Two belt-driven axes of a dispensing robot each need a block at the idler's end. It stops a runaway carriage and anchors the belt's tension.

Datum: middle of the block's seat; x outward along the axis, y across, z up.

- Seat: M4 threads at y ±33, between shoulders 1.5 mm high at y ±40.5. Below it, a channel 34 mm wide and 7.5 mm deep lies open.
- Carriage: its end, z 16 to 24, halts at x -12. Past that it must meet a 30 x 10 x 7 mm rubber pad within 3 mm. Worst hit: 13 kg at 0.6 m/s.
- Idler's fork: drawn outward by an M4 hexagon screw at y 0, z 1, with 260 N. It slides on two 4 mm dowels at y ±6.5, z 1.
- On one axis the screw is turned with a spanner from above, on the other with a nut driver through a 12 mm hole in the wall.
- On the tighter axis, rails end at x -7 and a wall stands at x 8.
- One axis has a cover strip lying on z 26, with M3 screws at y ±24.
- 600 a year.

Between rail ends and wall there are 15 mm, and the block takes 12 of them. It is 80 wide and 26 high, milled from 6061 plate in three set-ups.

The tension screw decides the outer face. Its head is 2.8 mm high, so on the full face at x 6 it would reach 8.8 and hit the wall. A recess 3 mm deep and 37.5 wide at the outer face puts the head inside the block and lets a spanner in from above.

The dowels lie only 1 mm above the seat. A tongue 24 wide and 5 deep reaches into the channel below and puts metal round their holes.

The pad sits 6 mm deep in a pocket and stands 4 mm out, so the carriage touches it 2 mm past its stroke. A hit carries ½ × 13 × 0.6² = 2.3 J. Behind the pocket only 12 − 6 − 3 = 3 mm of wall remains; that is the weak spot, to be tested with a full-speed hit.

The model, in build123d:

```python
"""Stop block. At the idler's end. The jack screw's head lies in a recess, where a spanner reaches it from above"""

from build123d import *

UP = (0, 0, 1)
RIGHT = (1, 0, 0)
LEFT = (-1, 0, 0)
CUT = Mode.SUBTRACT
SIDES = (-1, 1)
PITCH = {3: 0.5, 4: 0.7, 5: 0.8, 6: 1, 8: 1.25}
CORE = {3: 2.5, 4: 3.3, 5: 4.2, 6: 5, 8: 6.8}
CLEAR = {3: 3.4, 4: 4.5, 5: 5.5, 6: 6.6, 8: 9}
COUNTERBORE = {3: 6, 4: 8, 5: 10, 6: 11.5, 8: 14.5}
PRESS = 0.02
SLIP = 0.02
FORK_PIN = (4, 16)


def spots(way, points):
    """Places for screws and their holes; way points out of the screw's head."""
    return [Plane(p, z_dir=way).location for p in points]


BELT_FLOOR = 7.5
RAIL_GAUGE = 66
BLOCK_TOP = 16
BELT_W = 15
BELT_LOW = 1 - BELT_FLOOR
BELT_MID = BELT_LOW + BELT_W / 2
STOP_T = 12
STOP_W = 80
STOP_H = 26
STOP_SCREWS = spots(UP, [(0, s * RAIL_GAUGE / 2, 18) for s in SIDES])
BUFFER_W = 30
BUFFER_SUNK = 6
BUFFER_LOW = BLOCK_TOP + 0.5
TONGUE_W, TONGUE_H, SPANNER_W, SPANNER_T = 24, 5, 40, 3
BELT_JACK = spots(RIGHT, [(STOP_T / 2 - SPANNER_T, 0, BELT_MID)])  # draws the fork along the belt's middle line: 2 tighter, 4 slacker
FORK_DOWELS = spots(LEFT, [(-STOP_T / 2, s * 6.5, BELT_MID) for s in SIDES])
BEAM_STRIP_T = 2
STRIP_SCREWS = spots(UP, [(0, s * 24, STOP_H + BEAM_STRIP_T) for s in SIDES])


def slab(w, d, z0, z1, r=0, at=Location(), mode=Mode.ADD):
    """A rectangle about the z axis of at, with corners of radius r, from z0 to z1."""
    with BuildSketch(Plane(at).offset(z0)) as outline:
        RectangleRounded(w, d, r) if r else Rectangle(w, d)
    extrude(outline.sketch, z1 - z0, mode=mode)


def rod(d, z0, z1, places=(Location(),), mode=Mode.ADD):
    with Locations(*[p * Pos(0, 0, (z0 + z1) / 2) for p in places]):
        Cylinder(d / 2, abs(z1 - z0), mode=mode)


def drill(places, d, z0, z1):
    rod(d, z0, z1, places, CUT)


def clearance(places, size, grip, sunk=0):
    """Holes for screws that bear at their places; with sunk, in counterbores."""
    drill(places, CLEAR[size], -grip, 0)
    if sunk:
        drill(places, COUNTERBORE[size], 0, sunk)


def tapped(places, size, grip, depth, blind=True):
    """Threads that begin grip under the screws' heads; a blind one has its tapping hole three pitches deeper."""
    drill(places, size, -grip - depth, -grip)
    if blind:
        drill(places, CORE[size], -grip - depth - 3 * PITCH[size], -grip - depth)


def dowel_holes(places, pin, pressed, depth=0):
    """Reamed from the joint's face at the places: back into the piece that keeps the dowels, or on into the one that slips over them.
    Without a depth they are blind, and drilled deeper than reamed."""
    d, length = pin
    sign, reamed = -1 if pressed else 1, depth or length / 2 + 1
    drill(places, d - PRESS if pressed else d + SLIP, 0, sign * reamed)
    if not depth:
        drill(places, d - 0.2, sign * reamed, sign * (reamed + 1.5))


def end_block():
    """Holds the rubber pad, and on one axis the cover strip."""
    slab(STOP_T, STOP_W, 0, STOP_H)
    slab(2 * BUFFER_SUNK, BUFFER_W + 8, BUFFER_LOW, STOP_H, 3.5, Pos(-STOP_T / 2, 0), CUT)
    clearance(STOP_SCREWS, 4, STOP_SCREWS[0].position.Z, STOP_H)
    tapped(STRIP_SCREWS, 3, BEAM_STRIP_T, 8)


with BuildPart() as stop:
    end_block()
    slab(STOP_T, TONGUE_W, -TONGUE_H, 0)
    slab(2 * STOP_T, SPANNER_W, -TONGUE_H, STOP_H, 7, Pos(1.5 * STOP_T - SPANNER_T, 0), CUT)
    clearance(BELT_JACK, 4, STOP_T)
    dowel_holes(FORK_DOWELS, FORK_PIN, True, STOP_T)

result = stop.part
```
